The front of a mower's engine hood is a separate piece, joined to the hood's top sheet. Datum: the middle of the top's front edge; x rearward, y right, z up, in the hood's own axes (mm).

- The top's front edge runs from y -333 to 333. From its ends the side slopes' edges go to x 25, y ±446, z -64. On the left a side skirt goes on down to z -159.
- The front guard's top edge lies about 163 ahead of the datum, at z -224. The nose must end just above it and about flush with it.
- When shut, the hood rests on two rubber buffers at x -142, y ±100, z -216.
- Two rubber latches pull it down. Each bracket has two M5 screws, 44 apart, centred on y ±186, z -187, on an upright face.
- People open the hood by this end; branches strike it.
- 250 a year, outdoors, painted.

A faceted nose can be folded from flat sheet, while a rounded one would need a press tool for 250 pieces a year. It is 2 mm DC01, laser-cut and folded with the outer flanges first, so that the brake can still reach the inner bends.

The main panel falls at 45° from the top's edge to an upright face 161 mm ahead. That face is 55 mm high and has four 5.5 mm holes for the latch brackets.

Its lower edge turns inward as a flange 30 mm wide and 300 mm long. This flange lands on both buffers and stiffens the edge that people pull on.

At each side a slanting corner panel, a cheek and a small upright gusset lead back to the hood's slope and, on the left, to its skirt. Where bends meet, 11 mm relief holes keep the sheet from tearing. The edges that meet without a bend remain as seams.

The part in build123d (millimetres):

```python
"""Hood nose. The axes run as in the brief, but its datum lies at x -440, y 0, z 817 here."""

import math
from itertools import combinations
from build123d import *

SIDES = (-1, 1)  # left, right
CLEAR = {3: 3.4, 4: 4.5, 5: 5.5, 6: 6.6, 8: 9, 10: 11, 12: 13.5, 16: 17.5}  # clearance holes
BRIDGE_X = 168
BRIDGE_L = 150
HOOD_T, HOOD_TOP, HOOD_EDGE, HOOD_SIDE, HOOD_SHOULDER, HOOD_SKIRT = 2, 817, 333, 446, 753, 658
HINGE_Y = 290
KNUCKLE_L = 25
HINGE_OUT = 8
HINGE_X = (BRIDGE_X - BRIDGE_L / 2 - HINGE_OUT, BRIDGE_X + BRIDGE_L / 2 + HINGE_OUT)
HOOD_BROW = (-440, 562)
NOSE_X = -601
NOSE_BOTTOM = 601
RETURN_W = 30
FRONT_VENTS = (-345, -255, -165, -75, 15)
VENT_W = 36
VENT_H = 70
VENT_LEAN = 33
FRONT_LATCH = (186, 630)
ENGINE_X = -105


def outline(points, mode=Mode.ADD):
    """A polygon through the points, whichever way round they run."""
    points = list(points)
    area = sum(a[0] * b[1] - a[1] * b[0] for a, b in zip(points, points[1:] + points[:1]))
    return Polygon(*(points if area > 0 else points[::-1]), align=None, mode=mode)


def holes(points, d):
    with Locations(*points):
        Circle(d / 2, mode=Mode.SUBTRACT)


def facet(corners, inside):
    """The plane of a panel's outer face, with x level and the normal pointing away from the inside."""
    points = [Vector(c) for c in corners]
    normal = sum((a.cross(b) for a, b in zip(points, points[1:] + points[:1])), Vector()).normalized()
    normal *= math.copysign(1, normal.dot(points[0] - Vector(inside)))
    level = Vector(0, 0, 1).cross(normal) if abs(normal.Z) < 0.999 else Vector(1, 0, 0)
    return Plane(normal * normal.dot(points[0]), x_dir=level, z_dir=normal)


def flat_on(plane, points):
    return [tuple(plane.to_local_coords(Vector(p)))[:2] for p in points]


def folded(panels, bends, t, inside, cuts=None, only=None, reverse=()):
    """One sheet, folded into panels given by their outer corners. Panels that meet without a bend leave a seam; cuts are sketches on a panel's facet.
    only: the panels of this sheet, where the others belong to a second one that is welded to it corner to corner. reverse: the bends that turn outward."""
    only = only or list(panels)
    planes = {name: facet(corners, inside) for name, corners in panels.items()}
    meetings = []
    for a, b in combinations(panels, 2):
        shared = [Vector(p) for p in panels[a] if any((Vector(p) - Vector(q)).length < 0.01 for q in panels[b])]
        if len(shared) == 2:
            angle = planes[a].z_dir.get_angle(planes[b].z_dir)
            is_bend = (a, b) in bends or (b, a) in bends
            half = math.tan(math.radians(angle / 2))
            radius = is_bend * (-t if (a, b) in reverse else 2 * t)  # of the outer face
            meetings.append((a, b, shared, angle, radius, abs(radius) * half if is_bend else t * half + 0.3 * ((a in only) == (b in only))))
    ends = [p for m in meetings for p in m[2]]
    reliefs = [p for p in ends if sum((p - q).length < 0.01 for q in ends) > 1]
    blanks, knees = {}, []
    for name in only:
        plane = planes[name]
        with BuildSketch(plane) as blank:
            outline(flat_on(plane, panels[name]))
            for a, b, shared, _, _, setback in meetings:
                if name in (a, b):
                    p, q = (Vector(*v) for v in flat_on(plane, shared))
                    with Locations((p + q) / 2):
                        Rectangle((q - p).length + 4 * t, 2 * setback, rotation=math.degrees(math.atan2((q - p).Y, (q - p).X)), mode=Mode.SUBTRACT)
            if near := [p for p in panels[name] if any((Vector(p) - q).length < 0.01 for q in reliefs)]:
                holes(flat_on(plane, near), 5.5 * t)
            for cut in (cuts or {}).get(name, []):
                add(cut, mode=Mode.SUBTRACT)
        blanks[name] = blank.sketch.face()
    for a, b, (p, q), angle, radius, setback in meetings:
        if radius and a in only:
            setback = math.copysign(setback, radius)
            way, normal, spans = planes[a].z_dir.cross(planes[b].z_dir).normalized(), planes[a].z_dir, []
            for name, sign in ((a, 1), (b, -1)):
                start = p + planes[name].z_dir.cross(way) * sign * setback
                edges = [[v.center() - start for v in e.vertices()] for e in blanks[name].outer_wire().edges().filter_by(GeomType.LINE)]
                spans.append([sorted(v.dot(way) for v in e) for e in edges if all(v.cross(way).length < 1e-3 for v in e)])
            start = p + normal.cross(way) * setback
            for low, high in [(max(u[0], v[0]), min(u[1], v[1])) for u in spans[0] for v in spans[1]]:
                if high - low > t:
                    edge = Wire.make_polygon([start + way * low, start + way * high, start + way * high - normal * t, start + way * low - normal * t])
                    knees.append(Solid.revolve(Face(edge), angle, Axis(start - normal * radius, way)))
    with BuildPart() as sheet:
        add([Solid.extrude(blanks[name], planes[name].z_dir * -t) for name in only] + knees)
    return sheet.part


INSIDE = (0, 0, 560)  # a point within the bodywork


def both_sides(panels, bends):
    """Adds the left side's panels and bends to the right side's, whose names begin with 'right'."""
    left = lambda name: name.replace("right", "left")
    panels = panels | {left(name): [(x, -y, z) for x, y, z in corners] for name, corners in panels.items() if "right" in name}
    return panels, bends + [(left(a), left(b)) for a, b in bends if "right" in a + b]


def across(half):
    """A panel that spans the machine, from its right-hand corners."""
    return half + [(x, -y, z) for x, y, z in half[::-1]]


def vent_plane(x, s, depth=0):
    """On a hood's side slope, or so deep under it; x runs rearward and y up the slope."""
    outward = Vector(0, s * (HOOD_TOP - HOOD_SHOULDER), HOOD_SIDE - HOOD_EDGE).normalized()
    return Plane(Vector(x, s * (HOOD_EDGE + HOOD_SIDE) / 2, (HOOD_TOP + HOOD_SHOULDER) / 2) - outward * depth, x_dir=(1, 0, 0), z_dir=outward * -s)


def vent_corners(margin=0):
    half_w, half_h = VENT_W / 2 + margin, VENT_H / 2 + margin
    return [(u * half_w + v * half_h * VENT_LEAN / VENT_H, v * half_h) for u, v in ((-1, -1), (1, -1), (1, 1), (-1, 1))]


def hood_vents(slope, xs):
    """Leaning windows up a side slope."""
    plane, s = facet(slope, INSIDE), math.copysign(1, slope[0][1])
    with BuildSketch() as windows:
        for x in xs:
            outline(flat_on(plane, [vent_plane(x, s).from_local_coords(p) for p in vent_corners()]))
        fillet(windows.vertices(), 2)
    return windows.sketch


def hood_top_cuts(hinge_x):
    with BuildSketch() as notches:
        with Locations(*[(hinge_x, s * (HINGE_Y + KNUCKLE_L / 2 + 3)) for s in SIDES]):
            RectangleRounded(24, KNUCKLE_L + 11, 3)
    return notches.sketch


def latch_holes(panel, x, y, z):
    plane = facet(panel, INSIDE)
    with BuildSketch() as drilled:
        with Locations(*flat_on(plane, [(x, s * y + w, z) for s in SIDES for w in (-22, 22)])):
            Circle(CLEAR[5] / 2)
    return drilled.sketch


def hood_sheet(panels, bends, cuts, inside_z, end):
    """A hood is two sheets: the top with its sides, and the faceted end."""
    top = ("top", "left slope", "right slope", "left skirt", "right skirt")
    return folded(panels, bends, HOOD_T, (0, 0, inside_z), cuts, [name for name in panels if (name in top) != end])


end = True

back, brow = HINGE_X[0] + 4, (HOOD_BROW[0], HOOD_EDGE, HOOD_TOP)
nose, chin = (NOSE_X, HOOD_EDGE, HOOD_TOP + NOSE_X - brow[0]), (NOSE_X, HOOD_EDGE, NOSE_BOTTOM)
shoulder = (-415, HOOD_SIDE, HOOD_SHOULDER)
cheek, jaw = (-490, HOOD_SIDE, HOOD_SHOULDER - 490 - shoulder[0]), (-490, HOOD_SIDE, 624)
seam = (shoulder[0], HOOD_SIDE, HOOD_SKIRT)
panels, bends = both_sides({
    "top": across([(back, HOOD_EDGE, HOOD_TOP), brow]),
    "slope": across([brow, nose]),
    "nose": across([nose, chin, (NOSE_X, 150, NOSE_BOTTOM)]),
    "return": across([(NOSE_X, 150, NOSE_BOTTOM), (NOSE_X + RETURN_W, 150, NOSE_BOTTOM)]),
    "right slope": [(back, HOOD_EDGE, HOOD_TOP), brow, shoulder, (back, HOOD_SIDE, HOOD_SHOULDER)],
    "right corner": [brow, nose, cheek, shoulder],
    "right cheek": [nose, chin, jaw, cheek],
    "right gusset": [shoulder, cheek, jaw, (-459, HOOD_SIDE, jaw[2]), (-426, HOOD_SIDE, HOOD_SKIRT), seam],
}, [("slope", "nose"), ("nose", "return"), ("top", "right slope"), ("slope", "right corner"), ("right corner", "right cheek"), ("right corner", "right gusset")])
on_slope = lambda x, y: (x, y, HOOD_TOP - (y - HOOD_EDGE) * (HOOD_TOP - HOOD_SHOULDER) / (HOOD_SIDE - HOOD_EDGE))
panels["right slope"] = [(back, HOOD_EDGE, HOOD_TOP), brow, shoulder, on_slope(-398, HOOD_SIDE), on_slope(-398, 385), on_slope(-365, 352), on_slope(back, 352)]  # open round the muffler
panels["left skirt"] = [(back, -HOOD_SIDE, HOOD_SHOULDER), (shoulder[0], -HOOD_SIDE, HOOD_SHOULDER), (shoulder[0] + 1, -HOOD_SIDE, HOOD_SKIRT), (back - 4, -HOOD_SIDE, HOOD_SKIRT)]
with BuildSketch() as air_window:
    with Locations((ENGINE_X - 8, 170)):
        RectangleRounded(285, 260, 25)
cuts = {"top": [air_window.sketch, hood_top_cuts(HINGE_X[0])], "left slope": [hood_vents(panels["left slope"], FRONT_VENTS)], "nose": [latch_holes(panels["nose"], NOSE_X, *FRONT_LATCH)]}

result = hood_sheet(panels, bends + [("left slope", "left skirt")], cuts, 700, end)
```
